We need 400 end pieces a year, two for each of 200 food pumps, to turn the plain ends of a 316L pipe, 45 mm outside and 42 mm inside, into joints that kitchen staff open by hand. Each joint follows ISO 2852 with a 64 mm flange: a silicone gasket with a 42 mm bore and a bead on a 56.5 mm circle, and a clamp ring that draws on 20° flanks and reaches 7.2 mm behind the joint's face. Product at up to 7.1 bar and 50 °C pushes the joint apart with 984 N, and nothing may lodge between pipe and end piece.

The end piece joins a pipe for good on one side and a clamp on the other. It is turned from 316L hollow bar, so it welds to the 316L pipe, and its bore and outside are the pipe's own 42 and 45 mm. The butt weld then has no step inside and can be polished flush.

The flange follows the standard: 64 mm across, 2.85 mm thick at the rim, with a 20° back for the clamp. A groove 3 mm wide and 1.6 mm deep takes the gasket's bead, which centres the joint. A 2 mm radius leads from flange to neck.

The piece is 21.5 mm long. The seam then lies 14 mm behind the clamp ring, where a torch can reach it and its heat is kept away from the sealing face.

The neck carries the 984 N at 984 / (π × 43.5 × 1.5) = 5 N/mm².

The model, in CadQuery:

```python
"""Tee ferrule."""

from math import radians, tan
import cadquery as cq

EDGE = 0.3  # chamfer on machined edges
TEE_D, TEE_BORE, TEE_FLANGE = 45, 42, 64
BEAD_CIRCLE = 56.5
FLANGE_RIM, FLANGE_ANGLE, NECK_R, FERRULE_L = 2.85, 20, 2, 21.5
BEAD_R, BEAD_DEPTH = 1.5, 1.6  # the standard's groove


def flange_back(flange, d):
    """The thickness of a clamp flange at diameter d."""
    return FLANGE_RIM + (flange - d) / 2 * tan(radians(FLANGE_ANGLE))


# the neck and its clamp flange, face down
end = (
    cq.Workplane("XZ")
    .polyline([
        (TEE_BORE / 2, 0),
        (TEE_FLANGE / 2, 0),
        (TEE_FLANGE / 2, FLANGE_RIM),
        (TEE_D / 2, flange_back(TEE_FLANGE, TEE_D)),
        (TEE_D / 2, FERRULE_L),
        (TEE_BORE / 2, FERRULE_L),
    ])
    .close()
    .revolve(360, (0, 0), (0, 1))
)
end = end.edges(cq.selectors.RadiusNthSelector(1)).edges("<Z").fillet(NECK_R)
end = end.faces("<Z").edges(cq.selectors.RadiusNthSelector(-1)).chamfer(EDGE)

# gasket groove
bead = (
    cq.Workplane("XZ")
    .pushPoints([(BEAD_CIRCLE / 2, 0)])
    .slot2D(2 * BEAD_DEPTH, 2 * BEAD_R, 90)
    .revolve(360, (0, 0), (0, 1))
)

result = end.cut(bead)
```
